A waterjet cutting head hangs from a clamp sleeve. One part closes the head's upper port and also carries the head.

- Below: port M16 x 1.5 to ISO 6149, with its O-ring of 13.3 x 2.2 in a tapered seat 17.8 mm across. The port takes a stud of up to 13 mm.
- Above: the sleeve has a through thread M12 x 1.5. Behind it runs a sliding bar, 12 mm in from the sleeve's face. Nothing may touch that bar. A 0.5 mm shim lies between sleeve and part.
- Both threads are on one axis.
- Pressure: 500 bar of abrasive slurry.
- Side knocks: 50 N at the nozzle's tip, 162 mm below the sleeve.
- It must be tightened with an ordinary spanner.
- Yearly need: 200.

I turn this from 30 mm hexagon bar in 316, so the spanner flats come with the stock and the slurry doesn't rust it.

The lower stud is M16 x 1.5, 12.5 mm long, with a neck of 13.8 mm where the O-ring sits. Pressure on the 17.8 mm seat pushes with 50 x 249 = 12.4 kN, or 83 MPa in that neck. The hexagon's face covers the whole seat, so the ring can't be pushed out.

The upper stud is M12 x 1.5 and 12 mm long. With the shim under it, it stops 0.5 mm short of the bar. A knock of 50 N at the tip bends its 9.8 mm neck with 8.1 N m, about 88 MPa.

Between the studs the hexagon is 17.5 mm high, enough for an open spanner between sleeve and head. Its corners are chamfered.

CAD program (CadQuery, mm):

```python
"""Head plug. Closes the head's top port, and hangs it from the sleeve by M12 x 1.5."""

from math import sqrt
import cadquery as cq

PORT_D = 16
STUD_L = 12.5
NECK_D, NECK_L = 13.8, 2.6
HEX_AF = 30
PLUG_H = 17.5
HANGER_L = 12


def half_section(outline):
    """The sketch to revolve about Z."""
    return cq.Workplane("XZ").polyline([(d / 2, z) for d, z in outline]).close()


def hexagon(across_flats, z0, z1):
    """A length of hexagon bar, with corners on X."""
    return (
        cq.Workplane("XY", origin=(0, 0, z0))
        .polygon(6, 2 * across_flats / sqrt(3))
        .extrude(z1 - z0)
    )


def stud(z, way, d=PORT_D, length=STUD_L, neck=NECK_D, relief=NECK_L):
    """A threaded end that stands on the shoulder at z, from its tip to that shoulder."""
    return [(d - 2, z + way * length), (d, z + way * (length - 1)), (d, z + way * relief), (neck, z + way * relief), (neck, z)]


def hex_edges(z0, z1):
    return [(HEX_AF - 0.6, z0), (HEX_AF + 5, z0 + 1.6), (HEX_AF + 5, z1 - 1.6), (HEX_AF - 0.6, z1)]


HEAD_PLUG = [*stud(0, -1), *hex_edges(0, PLUG_H), *stud(PLUG_H, 1, 12, HANGER_L, 9.8, 2.4)[::-1]]

result = (
    half_section([(0, HEAD_PLUG[0][1]), *HEAD_PLUG, (0, HEAD_PLUG[-1][1])])
    .revolve(360, (0, 0, 0), (0, 1, 0))
    .intersect(hexagon(HEX_AF, -20, 40))
)
```
